Design the guard round the right hip joint of a wearable back support, 300 a year, which keeps fingers and clothes off a turning drum and its rope but carries none of the support load. From the hip axis, on the outer face of the metal hip plate, with x forward and y up: a dial of 39 mm radius turns about the axis; two 12 mm posts stand at y 50 and 68; the rope comes down at x −30, 14.5 mm out, from an M8 hollow screw in a nut block 24 mm wide that ends at y 133.8; and a 25 mm wide metal strut passes over the posts 32 mm out, seated on a 3 mm metal thrust plate that also reaches over the nut block, and under a cover with 7.2 mm bosses at (−40, 108) and (−20, 52). A thigh arm 32 mm wide swings below, from 5° under straight forward to 65° behind straight down, and must not nip a finger against the guard.

A thin shell with a tower, an open arc and an inner web suits nylon powder printing: it needs no tool, and nothing here is loaded. The material is PA12 with 2 mm walls.

The shell is 32 mm deep, from hip plate to strut. Round the axis its inside radius is 40 mm, 1 mm clear of the dial. The ring stops at 54° in front and 147° behind, which leaves about 25 mm along the rim to the arm at each end of its swing. The ring alone would leave the rope bare at the rear: it comes out of the ring at about y 20 and stands proud of the drum's rim down to y 12, where it can draw in clothes. A longer ring would take the finger's room, so a thin lip hangs from the ring's rear end, printed in one piece with it: 0.8 mm thick, at x −33.8 to −34.6, from 12 to 17 mm out, and down to y 12. It yields to a finger: 10 mm long and held at one end only, it buckles at π² × 1700 MPa × 0.213 mm⁴ / (4 × (10 mm)²), or about 9 N. If it ever breaks off, the rope is bare again, and the guard must be replaced.

The lip reaches in behind the dial, so the guard can't slide on over the dial. Whoever plans the assembly is asked to put the guard on after the thigh arm and before the drum, which then slides in from outside with its dial. The drum's rim, of 33.5 mm radius, passes the lip with 2.4 mm to spare.

At the rear a tower 31 mm wide rises to y 136 round the nut block, and has an 8.6 mm hole for the screw. A 2.5 mm web lies just outside the rope's path. Its 12.2 mm holes slip over the posts and locate the housing, and the cover's lower boss passes through it; the upper one passes just above its edge.

The edge under the strut is cut back by 0.4 mm. The strut then seats on metal and can't squeeze the plastic, which would creep and loosen the screws.

The model, in build123d:

```python
"""Right housing. Guards rope and drum, and carries no load. Its web locates it on the posts, and the cover holds it on the hip plate."""

import math
from build123d import *

SLIP = 0.1
LINING_T = 1  # wall and flange of an ISO 3547 bush
PLATE_LEVEL, PLATE_T = 197, 3
HUB_T = 9.5
DRUM_T = 13
DIAL_T = 7
DIAL_PLAY = 0.25
HOUSING_LEVEL = PLATE_LEVEL + PLATE_T
ARM_LEVEL = HOUSING_LEVEL + LINING_T
DRUM_LEVEL = ARM_LEVEL + HUB_T + LINING_T
DIAL_LEVEL = DRUM_LEVEL + DRUM_T + DIAL_PLAY
STRUT_LEVEL = DIAL_LEVEL + DIAL_T + DIAL_PLAY
HOUSING_T = STRUT_LEVEL - HOUSING_LEVEL
PIVOT_PLAY = 0.4
POSTS = [(0, 50), (0, 68)]
POST_D = 12
COVER_BOSSES, BOSS_D = [(-40, 108), (-20, 52)], 7.2
GUARD_R, WALL = 42, 2
GUARD_ENDS = (54, 147)  # leave 25 mm for a finger between housing and arm at each end of the hip's range
ROPE_LIP, ROPE_LIP_AT = (0.8, 11.5, 5), (-34.2, 12)  # so thin that it yields to a finger; its top is sunk in the ring's rear end
WEB_Z, HOUSING_WEB_T, WEB_TOP = 19.5, 2.5, 102
TOWER_FRONT, TOWER_REAR, TOWER_TOP = -15, -46, 136
HOUSING_BELLY = (-50, 65, 120)
STRUT_MOUTH = [(15, 66, 8), (TOWER_FRONT, 92, 3)]
ROPE_R = 30
GROOVE_Z = 3
ROPE_LEVEL = DRUM_LEVEL + GROOVE_Z
ADJUSTER_D = 8
STRUT_W = 25


def sin(angle):
    return math.sin(math.radians(angle))


def cos(angle):
    return math.cos(math.radians(angle))


def tan(angle):
    return math.tan(math.radians(angle))


def rounding(before, corner, after):
    """The arc that rounds a corner (x, y, radius): its start, the heading there, and the angle that it turns left."""
    coming, going = Vector(*corner[:2]) - Vector(*before[:2]), Vector(*after[:2]) - Vector(*corner[:2])
    heading = math.degrees(math.atan2(coming.Y, coming.X))
    turn = math.degrees(math.atan2(coming.cross(going).Z, coming.dot(going)))
    return Vector(*corner[:2]) - coming.normalized() * corner[2] * tan(abs(turn) / 2), heading, turn


def advance(leg, run, aside=0):
    """The point and the heading after so much of a leg (start, heading, length, turn), and so far to its right."""
    start, heading, length, turn = leg
    swept = turn * run / length if turn else 0
    chord = 2 * math.degrees(length / turn) * sin(swept / 2) if turn else run
    return start + Vector(*polar(chord, heading + swept / 2)) + Vector(*polar(aside, heading + swept - 90)), heading + swept


def course(corners, closed=False):
    """The straights and arcs of a line through corners (x, y) or (x, y, radius), each as (start, heading, length, turn)."""
    corners = [(*c, 0)[:3] for c in corners]
    ring = [corners[-1], *corners, corners[0]]
    arcs = []
    for k, corner in enumerate(corners):
        start, heading, turn = rounding(ring[k], corner, ring[k + 2])
        arcs.append((start, heading, corner[2] * math.radians(abs(turn)), turn if corner[2] else 0))
    legs = []
    for arc, following in zip(arcs, arcs[1:] + arcs[:1] * closed):
        if arc[3] and legs and legs[-1][3] and math.isclose(legs[-1][2] / legs[-1][3], arc[2] / arc[3]):
            legs[-1] = (*legs[-1][:2], legs[-1][2] + arc[2], legs[-1][3] + arc[3])
        elif arc[3]:
            legs.append(arc)
        end = advance(arc, arc[2])[0]
        if (following[0] - end).length > 1e-6:
            legs.append((end, following[1], (following[0] - end).length, 0))
    return legs


def edge_of(leg, aside=0):
    start, middle, end = (advance(leg, leg[2] * part, aside)[0] for part in (0, 0.5, 1))
    return Edge.make_three_point_arc(start, middle, end) if leg[3] else Edge.make_line(start, end)


def outline(corners):
    """The face inside a closed line through corners, facing up."""
    face = Face(Wire([edge_of(leg) for leg in course(corners, closed=True)]))
    return face if face.normal_at().Z > 0 else -face


def beside(corners, aside):
    """The corners of a line that runs so far to the right of another."""
    legs = course(corners)
    first, last = advance(legs[0], 0, aside)[0], advance(legs[-1], legs[-1][2], aside)[0]
    moved = []
    for before, corner, after in zip(corners, corners[1:], corners[2:]):
        _, heading, turn = rounding(before, corner, after)
        x, y = polar(aside / cos(turn / 2), heading + turn / 2 - 90)
        moved.append((corner[0] + x, corner[1] + y, corner[2] + aside * math.copysign(1, turn)))
    return [(first.X, first.Y), *moved, (last.X, last.Y)]


def inset(corners, distance):
    """The corners of a closed line that runs anticlockwise, moved so far inward."""
    return beside([corners[-1][:2], *corners, corners[0][:2]], -distance)[1:-1]


DOWN = (Align.CENTER, Align.CENTER, Align.MAX)


def housing_corners(wall=0):
    """The housing above its guard ring, from the front round to the rear."""
    line = [(STRUT_MOUTH[0][0], 20), *STRUT_MOUTH, (TOWER_FRONT, TOWER_TOP, 5), (TOWER_REAR, TOWER_TOP, 5), HOUSING_BELLY, (-GUARD_R, 0)]
    return beside(line, -wall) if wall else line


def clear_of_arm(wall=0):
    """All that lies above the two lower ends of the housing."""
    front, rear = (polar(4 * GUARD_R, angle) for angle in GUARD_ENDS)
    return outline(inset([(0, 0, 0), (*front, 0), (front[0], 2 * TOWER_TOP, 0), (rear[0], 2 * TOWER_TOP, 0), (*rear, 0)], wall))


def housing_outline():
    with BuildSketch(mode=Mode.PRIVATE) as sketch:
        Circle(GUARD_R)
        add(outline(housing_corners()))
        add(clear_of_arm(), mode=Mode.INTERSECT)
        fillet(sketch.vertices().sort_by_distance((STRUT_MOUTH[0][0], GUARD_R))[0], 8)
        fillet(sketch.vertices().sort_by_distance(polar(GUARD_R + 10, GUARD_ENDS[1]))[0], 3)
    return sketch.face()


NUT_AXIS = Plane((0, 0, ROPE_LEVEL - HOUSING_LEVEL), x_dir=(1, 0, 0), z_dir=(0, 1, 0))

with BuildPart() as housing:
    with BuildSketch():
        add(housing_outline())
        add(outline(housing_corners(WALL)) & clear_of_arm(WALL), mode=Mode.SUBTRACT)
    extrude(amount=HOUSING_T)
    with BuildSketch(Plane.XY.offset(WEB_Z)):
        add(housing_outline())
        split(bisect_by=Plane.XZ.offset(-WEB_TOP))
        with Locations(*COVER_BOSSES):
            Circle(BOSS_D / 2 + 0.5, mode=Mode.SUBTRACT)
    extrude(amount=HOUSING_WEB_T / 2, both=True)
    Hole(GUARD_R - WALL)
    with Locations(*POSTS):
        Hole(POST_D / 2 + SLIP)
    with Locations(Pos(-ROPE_R, TOWER_TOP) * NUT_AXIS.location):
        Hole(ADJUSTER_D / 2 + 0.3, 2 * WALL)
    # the strut seats on the thrust plate, clear of the plastic
    with Locations((0, TOWER_TOP / 2, HOUSING_T)):
        Box(STRUT_W + 0.8, TOWER_TOP, PIVOT_PLAY, align=DOWN, mode=Mode.SUBTRACT)
    # the lip covers the rope from the ring's rear end down to the drum's rim
    with Locations((*ROPE_LIP_AT, ROPE_LEVEL - HOUSING_LEVEL)):
        Box(*ROPE_LIP, align=(Align.CENTER, Align.MIN, Align.CENTER))

result = housing.part
```
